A removable lifting lug is bolted to the outside of a steel channel along a cart's deck edge. We need the part inside the channel that receives the bolts; nobody can reach behind it once the cart is built.

From the centre of the bolt pattern, four M20 bolts stand at ±57 mm along the channel and ±34 in height. They pass through the lug and the channel's 8 mm web, and reach 25 beyond the web. Inside, the channel is 37 deep. Its upper flange is 63 above the pattern's centre and its lower flange 71 below.

The crane pulls straight up. Two of the cart's four lugs may carry everything, so count on 29 kN here. We build 160 of these places a year.

With no access from behind, the threads must be captive. One plate with four tapped holes, welded inside the channel, replaces four loose nuts and stiffens the web behind the lug.

The bolts reach 25 beyond the web, so the plate is 25 thick and uses all of that length: 1.25 diameters of M20 thread. S355 gives the threads a stronger base than mild steel and still welds well. The 29 kN lift shared by four bolts is about 30 MPa of shear on the thread section, so the joint is lightly loaded.

The outline is 200 × 120. Its 60 half-height leaves 3 to the upper flange and 11 to the lower one. The length gives 43 from each bolt centre to the plate's end. Corners are rounded to 10. The plate is laser-cut with its pilot holes, then tapped.

The model, in build123d:

```python
"""Lug backing."""

from build123d import *

LUG_BOLTS = [(x, y) for x in (-57, 57) for y in (-34, 34)]
PLATE = 25


def holes(points, diameter):
    """Through holes along z."""
    with Locations(*points):
        Hole(diameter / 2)


def slab(size, z0, z1, centre=(0, 0), radius=0, mode=Mode.ADD):
    """A rectangular pad or pocket between two heights."""
    with BuildSketch(Plane.XY.offset(z0)) as sketch:
        with Locations(centre):
            RectangleRounded(*size, radius) if radius else Rectangle(*size)
    extrude(sketch.sketch, z1 - z0, mode=mode)


with BuildPart() as part:
    slab((200, 120), 0, PLATE, radius=10)
    holes(LUG_BOLTS, 20)

result = part.part
```
